A fire robot is lifted by eyes on its deck. At the front, the deck steps down between the eye and the place where it is screwed to the hull, and the bare sheet would unfold there.

Requirements, in hull coordinates (x forward, z up, mm):
- Stiffen the 3 mm stainless deck from below, near y 482.
- Its underside is flat at z 682 back from x 584, drops to (609, 623), then falls forward by 11.2°. The bend radii are 4 at the upper corner and 7 at the lower.
- The eye stands on top at x 672, y 490, and lifts with 2.5 kN.
- The deck's screws are at x 130 and 500, y 322.
- The moving track stays below z 540.
- Outdoor use and fire heat.
- Two per robot, 120 a year.

Material on edge is what resists unfolding, so this is an upright plate: 6 mm stainless 304, laser cut and welded along its top edge.

The top edge copies the deck's underside, both bend radii included, from x 60 to x 715. It therefore runs close beside the eye's foot and back beyond both deck screws.

At the step the plate works alone. It is 45 mm deep there, and the eye pulls about 80 mm further forward: 200 N m on 6 × 45² / 6 = 2025 mm³, or 99 MPa. Bending peaks at the front screw: 2.5 kN × 172 mm = 430 N m. There, with a 60 mm strip of deck as its flange, the stress is about 135 MPa. Both stay below the 205 MPa yield of 304.

Beyond, the plate tapers to 14 mm at both ends. The lowest point, at about z 578, stays well clear of the track.

The model, in build123d:

```python
"""Deck stiffener."""

import math
from build123d import *

THIN = 1.5
SKIN = 2
PLATE = 3
THICK = 6
BEND_R = {THIN: 2, SKIN: 2, PLATE: 4, THICK: 12}
DECK = 685
DECK_LINE = [(-759, 591), (-759, DECK), (586, DECK), (611, 626), (838, 581)]


def toward(p, length, angle):
    return p[0] + length * math.cos(math.radians(angle)), p[1] + length * math.sin(math.radians(angle))


def heading(a, b):
    return math.degrees(math.atan2(b[1] - a[1], b[0] - a[0]))


def height_at(a, b, x):
    return a[1] + (b[1] - a[1]) * (x - a[0]) / (b[0] - a[0])


def turns(line):
    """Degrees by which a line turns to the left at each of its points."""
    return [0, *((heading(b, c) - heading(a, b) + 180) % 360 - 180 for a, b, c in zip(line, line[1:], line[2:])), 0]


def inside(line, t):
    """The line moved by t to its right."""
    ways = [heading(line[0], line[1]), *(heading(a, b) for a, b in zip(line, line[1:]))]
    return [toward(p, t / math.cos(math.radians(turn / 2)), way + turn / 2 - 90) for p, way, turn in zip(line, ways, turns(line))]


def bent(line, t, inner=False):
    """Corners, with their bend radii, of the outer or inner face of a sheet that lies to the right of the line."""
    return [(*p, turn and BEND_R[t] + t * ((turn > 0) == inner)) for p, turn in zip(inside(line, t) if inner else line, turns(line))]


def outline(corners):
    """A polygon; a third number rounds that corner."""
    with BuildSketch() as sketch:
        Polygon(*(c[:2] for c in corners), align=None)
        for r in sorted({c[2] for c in corners if len(c) > 2 and c[2]}):
            fillet([v for v in sketch.vertices() if any(c[2:] == (r,) and math.dist(c[:2], (v.X, v.Y)) < 1e-4 for c in corners)], r)
    return sketch.sketch


CUT = Mode.SUBTRACT


def upright(shape, t, *holes):
    """A flat plate that stands in the side view, centred on y = 0."""
    with BuildPart() as plate:
        with BuildSketch(Plane.XZ):
            add(shape)
            for hole in holes:
                add(hole, mode=CUT)
        extrude(amount=t / 2, both=True)
    return plate.part


under = bent(DECK_LINE, PLATE, inner=True)  # leads the front lifting eye's load round the step
tip = (715, height_at(*under[3:], 715))

result = upright(outline([(60, DECK - PLATE), *under[2:4], tip, (tip[0], tip[1] - 14), (590, 578, 20), (535, 636, 20), (60, 668)]), THICK)
```
